This plate joins a wheel's gearbox to the 15 mm thick steel suspension arm above it, in an indoor carrier robot; 600 are needed a year. Taking the centre of the gearbox's 84 x 72 mm top face as datum, the arm runs lengthwise with its middle 6 mm outboard and its underside 10 mm up, four M8 screws rise on a 60 x 50 mm pattern and reach 14 mm above the face, and two 6 mm dowels sit 30 mm to each side and 12 mm inboard. The gearbox's output flange, 92 mm across, turns 0.5 mm outside the gearbox's outboard side; its axis lies 38 mm below the face, so it rises 8 mm above it. The wheel's centre lies 66 mm outboard and pushes up with 1.6 kN, and its axle must stay parallel to the arm's pivot.

The wheel pushes outside the gearbox, so it tries to pry the inner edge of the joint open. About the plate's outer edge, 34 mm from the middle, the two inner screws hold 1.6 kN x 32/59 = 0.9 kN between them. That is little for M8, and 10 mm of S355 gives eight turns of thread.

The plate covers the gearbox's 84 x 72 mm face, with 6 mm corners, except for a 2 mm strip along the outer edge. Covering the whole face would put the prying edge as far out as it can lie, and spare the inner screws less than 0.1 kN. But the output flange would then turn only 0.5 mm from this edge, and a plate welded to the arm can easily sit 1 mm out, so the two could rub. Set back to 34 mm from the middle, the plate has 2.5 mm to the flange. It is laser-cut and welded under the arm. Only then is it faced, tapped and reamed, because the weld would pull a finished face out of square.

The dowel holes are 5.98 mm for a press fit. At 60 mm apart they fix the axle's direction, which clearance holes for M8 would not. They lie inboard of the arm's edge and clear of its weld.

The model, in OpenSCAD:

```openscad
// Motor plate.

$fn = 96;

drive_box = [84, 72];
drive_bolts = [60, 50];
drive_dowel_y = -12;
plate_t = 10;
edge_back = 2;  // keeps the outer edge, at +y, clear of the turning output flange
corner_r = 6;
bolt_hole = 8;
dowel_tight = 5.98;
both = [-1, 1];
eps = 0.01;

module rounded_rectangle(length, width, r) {
    offset(r) square([length - 2 * r, width - 2 * r], center = true);
}

module corners(length, width) {
    for (sx = both, sy = both)
        translate([sx * length / 2, sy * width / 2]) children();
}

// The children at a point and at its mirror image in the y axis.
module mirrored(point) {
    for (s = both)
        translate([s * point[0], point[1]]) children();
}

module hole(diameter) {
    translate([0, 0, -eps]) cylinder(h = plate_t + 2 * eps, d = diameter);
}

difference() {
    translate([0, -edge_back / 2, 0])
        linear_extrude(plate_t)
            rounded_rectangle(drive_box[0], drive_box[1] - edge_back, corner_r);
    corners(drive_bolts[0], drive_bolts[1]) hole(bolt_hole);
    mirrored([drive_bolts[0] / 2, drive_dowel_y]) hole(dowel_tight);
}
```
